- Keeps the inner rings of a grinding spindle's front bearing pair and rear bearing apart, and passes the locknut's clamping force between them.
- Datum: rear face of the front pair's inner ring. The rear bearing's ring starts 101.5 mm behind it.
- Inner rings: 10 mm bore; 13.1 mm outside in front, 14.1 mm behind.
- Steel shaft: 10.002 mm over the first 6 mm, 10.001 mm over the last 6 mm, 9.6 mm between.
- Around it: the quill's bore, 14 mm at its narrowest, which stands still.
- Turns with the shaft at 22,990 rpm. The assembled rotor is trim-balanced to G1.
- Grinding adds 30 N along the axis, either way.
- Warms by up to 30 K, in clean grease.
- Quantity: 300 a year.

Two things matter in this tube: its ends must be parallel and it must run true. Ends out of parallel would tilt the bearing rings or bend the shaft when the locknut is tightened.

I turn it from 42CrMo4, hone the bore, then grind the outside and both ends on a mandrel in that bore. Steel grows with the shaft. An aluminium tube would grow 101.5 x 11e-6 x 30 = 0.03 mm more and press harder on the rings.

The outside is 13 mm. It stays within both inner rings and 0.5 mm clear of the quill.

The bore is 10.01 mm, so the tube slides on but sits only about 0.004 mm off centre. It weighs 54 mm² x 101.5 mm x 0.00785 = 43 g, which makes about 0.17 g mm of unbalance, and trimming removes that. With 0.05 mm of play it could be 1.1 g mm.

The model, in CadQuery:

```python
"""Spacer."""

import cadquery as cq

SHIELD_L = 18
BLOCK_L = 12
BARREL_L = 65
THREAD_L = 30
FRONT_BEARING = (10, 19, 5, 2.4)  # 71800 C, a matched pair back to back, which locates the shaft both ways
CAP_L = 13.5
SPACER_D = 13
SPACER_PLAY = 0.01
JOURNAL_D = FRONT_BEARING[0]
BLOCK_X = -SHIELD_L - BLOCK_L
QUILL_X = BLOCK_X - THREAD_L - BARREL_L
FRONT_X = QUILL_X + CAP_L
SPACER_X = FRONT_X + 2 * FRONT_BEARING[2]
REAR_X = 0
outside = SPACER_D
bore = JOURNAL_D + SPACER_PLAY
length = REAR_X - SPACER_X

result = cq.Workplane("XY").circle(outside / 2).circle(bore / 2).extrude(length)
```
